Air and gas may pass in and out of a titration cell only through a desiccant, and this part holds it. Its lower end fits a 10/19 ground socket (10 mm at the mouth, tapering 1:10 over 19 mm); its upper end receives a vented stopper with a 10/13 cone. In between go a glass wool wad 10 mm across and about 4 g of silica gel in 3 mm beads, whose colour the user must see. Up to 3.2 ml of hydrogen a minute flows through. In one of its two places, a cable cap stands 10.5 mm from its axis. It is lifted out with 5 to 10 N to be refilled, in a room with methanol vapour. Each instrument has two, so 3,000 are made a year.

Seeing the gel change colour means clear glass, and borosilicate takes ground joints well. Each tube is formed on the glass lathe with a tooled cone and socket, annealed and ground.

Four grams of gel fill roughly 5 ml. A 15 mm tube with 1.2 mm walls has a 12.6 mm bore, or 125 mm² of area, so the bed is about 40 mm long. It stays 3 mm inside the neighbouring cap's 10.5 mm radius. With some 40% of the bed open, 3.2 ml a minute spends over half a minute among the beads.

The passage through the lower cone is 7.2 mm wide at the top, narrower than the wad, which therefore sits on the shoulder and keeps beads out of the cell. Above the bed the tube draws in to the 10/13 socket. A lip 14.4 mm across strengthens its mouth. From the lower joint's mouth to the top is 66 mm, and the whole tube measures 85 mm.

The part in OpenSCAD (millimetres):

```openscad
// Drying tube.

$fn = 96;

NS10 = [10, 19];
NS10_SHORT = [10, 13];
THIN_GLASS = 1.2;
TUBE_D = 15;
TUBE_H = 66;

r = TUBE_D / 2;
neck = TUBE_H - NS10_SHORT[1];

// Radius of a ground joint at z above its mouth.
function taper(joint, z) = (joint[0] + z / 10) / 2;

function xy(p) = [p[0], p[1]];
function unit(v) = v / norm(v);

// Points of the arc that rounds corner p between its neighbours.
function corner(before, p, after) =
    let (
        a = unit(xy(before) - xy(p)),
        b = unit(xy(after) - xy(p)),
        half = acos(a * b) / 2,
        centre = xy(p) + unit(a + b) * p[2] / sin(half),
        start = xy(p) + a * p[2] / tan(half) - centre,
        from = atan2(start[1], start[0]),
        sweep = (cross(a, b) < 0 ? 1 : -1) * (180 - 2 * half),
        steps = ceil(abs(sweep) * $fn / 360)
    )
    [for (i = [0:steps])
        centre + p[2] * [cos(from + sweep * i / steps), sin(from + sweep * i / steps)]];

// A face through [u, v] or [u, v, corner radius] points.
module rounded(points) {
    n = len(points);
    polygon([
        for (i = [0:n - 1])
            each len(points[i]) == 3
                ? corner(points[(i + n - 1) % n], points[i], points[(i + 1) % n])
                : [points[i]]
    ]);
}

// The solid between a profile of [r, z] points and the z axis.
module turned(profile) {
    last = profile[len(profile) - 1];
    rotate_extrude()
        rounded(concat(
            profile[0][0] > 0 ? [[0, profile[0][1]]] : [],
            profile,
            last[0] > 0 ? [[0, last[1]]] : []
        ));
}

outer = [
    [taper(NS10, -NS10[1]), -NS10[1]],
    [taper(NS10, 1), 1],
    [r, 4, 2.5],
    [r, neck - 2, 2.5],
    [5.7, neck + 0.5, 1],
    [6.2, TUBE_H - 3],
    [7.2, TUBE_H - 2.5, 0.6],
    [7.2, TUBE_H, 0.8],
    [0, TUBE_H]
];
inner = [
    [2.7, -NS10[1] - 1],
    [3.6, 1.3],
    [r - THIN_GLASS, 4.6, 1.3],
    [r - THIN_GLASS, neck - 2.5, 1.3],
    [taper(NS10, -NS10_SHORT[1]), neck],
    [taper(NS10, 1), TUBE_H + 1]
];

difference() {
    turned(outer);
    turned(inner);
}
```
